This piece passes a leg joint's torque from the gear unit to the fork of the next link. Datum: the joint's axis, on the gear's output face.

1. Gear output: flat face with a 20 mm pilot bore and eight M8 threads, 12 mm deep, on a 42 mm circle. The fixed case around it lies 1 mm behind the face.
2. Fork: its end is level with the output face, 88 mm wide and 14 mm high, centred 63 mm below the axis. It has M6 threads, 12 mm deep, 24 and 37 mm each side of the middle, and two 5 mm dowels at 12 mm that stand 8 mm proud.
3. Torque: up to 229 Nm in either direction. No other piece shares it.
4. The joint must come apart for service.

Four are needed a year, for dry indoor use.

All of the 229 Nm goes through this plate, first into the gear's screws and then into the fork's. At the gear, eight M8 on a 21 mm radius each hold 229 / (8 × 0.021) = 1.4 kN, which is easy for them. The fork's end is the harder joint. The four M6 lie 24 and 37 mm out, so each must grip with 229 / 0.122 = 1.9 kN. At 15 kN of preload, which takes screws of class 12.9, and a friction of 0.13 it has about 1.95 kN, and the dowels back it up.

The plate is 10 mm of 7075-T6, milled. A 76 mm disc runs out in straight flanks to the fork's full 88 mm. A 3 mm spigot centres it in the gear. Between the two screw groups, a pocket in the hidden face takes out 8 mm and leaves a 2 mm skin, so the outside stays closed.

The part in CadQuery (millimetres):

```python
"""Outer cheek. The origin is on the joint's axis, 72 mm behind the gear's output face; x points out of the gear, z up."""

import math
import cadquery as cq

PLAY = 0.04  # off the spigot's diameter
LEAD = 0.5  # lead-in chamfers
CLEARANCE = {3: 3.4, 4: 4.5, 5: 5.5, 6: 6.6, 8: 9}
COUNTERBORE = {3: 6, 4: 8, 5: 9.5, 6: 11, 8: 14}
DOWEL_SLIP = 5.03
GEAR_FACE = 72
OUTPUT_PILOT, OUTPUT_CIRCLE, OUTPUT_SCREW = 20, 42, 8
OUTPUT_SCREWS = 8
CHEEK = 10
OUTER_CHEEK = 76
CHEEK_SINK, OUTPUT_SINK = 6.5, 5
BRIDGE_THICK = 14
BRIDGE_Z = -63
HEAD_WIDE = 88
HEAD_SCREWS, HEAD_DOWELS = [(y, BRIDGE_Z) for y in (37, 24, -24, -37)], [(y, BRIDGE_Z) for y in (12, -12)]


def tangent(radius, point, side):
    """Where a line from point touches a circle about the origin."""
    angle = math.atan2(point[1], point[0]) + side * math.acos(radius / math.hypot(*point))
    return radius * math.cos(angle), radius * math.sin(angle)


BRIDGE_TOP, BRIDGE_UNDER = BRIDGE_Z + BRIDGE_THICK / 2, BRIDGE_Z - BRIDGE_THICK / 2
HEAD_END = [(-HEAD_WIDE / 2, BRIDGE_TOP), (-HEAD_WIDE / 2, BRIDGE_UNDER), (HEAD_WIDE / 2, BRIDGE_UNDER), (HEAD_WIDE / 2, BRIDGE_TOP)]

inner = cq.Workplane("YZ", origin=(GEAR_FACE, 0, 0))
outer = cq.Workplane("YZ", origin=(GEAR_FACE + CHEEK, 0, 0))

# A disc that runs out to the head's end
cheek = (
    inner.moveTo(*tangent(OUTER_CHEEK / 2, HEAD_END[-1], 1))
    .threePointArc((0, OUTER_CHEEK / 2), tangent(OUTER_CHEEK / 2, HEAD_END[0], -1))
    .polyline(HEAD_END, includeCurrent=True)
    .close()
    .extrude(CHEEK)
    .edges("|X")
    .filter(lambda e: e.Center().z < BRIDGE_TOP + 1)
    .fillet(4)
)

spigot = inner.circle((OUTPUT_PILOT - PLAY) / 2).extrude(-3).faces("<X").edges().chamfer(LEAD)

# The hollow in the hidden face
pocket = inner.center(0, -44).rect(62, 20).extrude(CHEEK - 2).edges("|X").fillet(7)

cheek = cheek.union(spigot).cut(pocket)

# Counterbored screw holes, from the outer face
cheek = (
    cheek.copyWorkplane(outer)
    .polarArray(OUTPUT_CIRCLE / 2, 0, 360, OUTPUT_SCREWS)
    .cboreHole(CLEARANCE[OUTPUT_SCREW], COUNTERBORE[OUTPUT_SCREW], OUTPUT_SINK, CHEEK)
    .copyWorkplane(outer)
    .pushPoints(HEAD_SCREWS)
    .cboreHole(CLEARANCE[6], COUNTERBORE[6], CHEEK_SINK, CHEEK)
)

# Slip holes for dowels that come from the gear's side
dowel_side = cq.Workplane(cq.Plane(origin=(GEAR_FACE, 0, 0), xDir=(0, -1, 0), normal=(-1, 0, 0)))
result = (
    cheek.copyWorkplane(dowel_side)
    .pushPoints(HEAD_DOWELS)
    .cskHole(DOWEL_SLIP, DOWEL_SLIP + 2 * LEAD, 90, CHEEK)
)
```
